Each rod of a twin-piston air slide leaves its bore through a cover that guides the rod, seals it and stops the piston. Datum: the cover's outer face.

- Body: a seat 22 across, with a step at 3.0; beyond it a 20 mm bore, entered by a cone that ends at 4.65. A washer, 21.8 across with a 10.6 hole, holds the outer face.
- Rod: 9.98 mm, 300 mm/s, not oiled in service.
- Inner end at 38.4: a soft ring on the rod lands there with 220 N, between about 11 and 16 across.
- Side load on the rod: 3 N and up to 0.25 N m when running; 1.2 N m when held at the stop.
- Air inside up to 0.7 MPa.
- Stock parts to use: wrapped bushes 10 × 12 × 10, lip seal 10 × 14 × 2.8, O-rings 17 × 1.5.
- 20,000 a year.

Guidance depends on how far apart the bearings sit, so I put one bush near each end, 24.7 mm between centres. Both press into one 12 mm seat reamed right through, which keeps them in line. The 14.7 mm between them holds grease. At the stop, 1.2 N m puts about 50 N on each bush, or 0.5 MPa.

The inner bush sits 0.5 mm below the end face, so the soft ring lands on aluminium. The lip seal lies in an open recess at the outer face, 14 mm across and 3.2 deep, which the washer closes. That avoids an internal groove.

I turn the cover from 6061-T6, with seat and outside in one chucking. A 21.8 mm flange, 2.9 thick, has 0.1 mm of end play. The body is 19.93 mm, waisted to 18 in the middle so that it fits on two lands. Two grooves of 17.6 mm squeeze the O-rings by 20%. The fit in the bore adds to the rod's play, the price of easy assembly.

The part in build123d (millimetres):

```python
"""Rod cover. Carries the rod seal and, in one reamed seat, both bushes. Origin: the outer face."""

from build123d import *

BORE = 20
ROD = 10
EDGE = 0.3  # broken edges and the mouths of holes
SEAT_D = 22  # the body's seat: the O-rings pass it, and the groove in it for the washer's retaining ring, without touching
RING_GROOVE_W = 1.1
RING_MARGIN = 1.5
RING_FACE = RING_MARGIN + RING_GROOVE_W
FRONT_SEAT_L = RING_FACE + 4
FLANGE_D = SEAT_D - 0.2
RETAINER_T = 1
COVER_Y = RING_FACE + RETAINER_T
COVER_END, COVER_FLANGE = 42, FRONT_SEAT_L - COVER_Y - 0.1
COVER_D, COVER_L = BORE - 0.07, COVER_END - COVER_Y  # the anodising in the body's bore takes 0.025 of the play
COVER_GLAND_D = 17.6
GLAND_W = 2
GLAND_ZS = (8, COVER_L - 4)
WAIST_D, WAIST_Z, WAIST_L = 18, 21, 14
ROD_SEAL_D = 14
ROD_SEAL_RECESS = 3.2
BUSH_SEAT_D = 12
UP = (Align.CENTER, Align.CENTER, Align.MIN)


def rims(part, d, *zs):
    """The round edges of diameter d at the heights zs."""
    return [e for e in part.edges().filter_by(GeomType.CIRCLE)
            if abs(e.radius - d / 2) < 1e-4 and any(abs(e.arc_center.Z - z) < 1e-4 for z in zs)]


with BuildPart() as cover:
    Cylinder(FLANGE_D / 2, COVER_FLANGE, align=UP)
    Cylinder(COVER_D / 2, COVER_L, align=UP)
    Hole(BUSH_SEAT_D / 2)
    Hole(ROD_SEAL_D / 2, ROD_SEAL_RECESS)
    with BuildSketch(Plane.XZ):
        with Locations(*[(COVER_GLAND_D / 2, z) for z in GLAND_ZS]):
            Rectangle(ROD, GLAND_W, align=(Align.MIN, Align.CENTER))
        with Locations((WAIST_D / 2, WAIST_Z)):
            Rectangle(ROD, WAIST_L, align=(Align.MIN, Align.CENTER))
    revolve(axis=Axis.Z, mode=Mode.SUBTRACT)
    chamfer(rims(cover, FLANGE_D, 0) + rims(cover, COVER_D, COVER_L) + rims(cover, ROD_SEAL_D, 0), EDGE)
    chamfer(rims(cover, BUSH_SEAT_D, ROD_SEAL_RECESS, COVER_L), EDGE)

result = cover.part
```
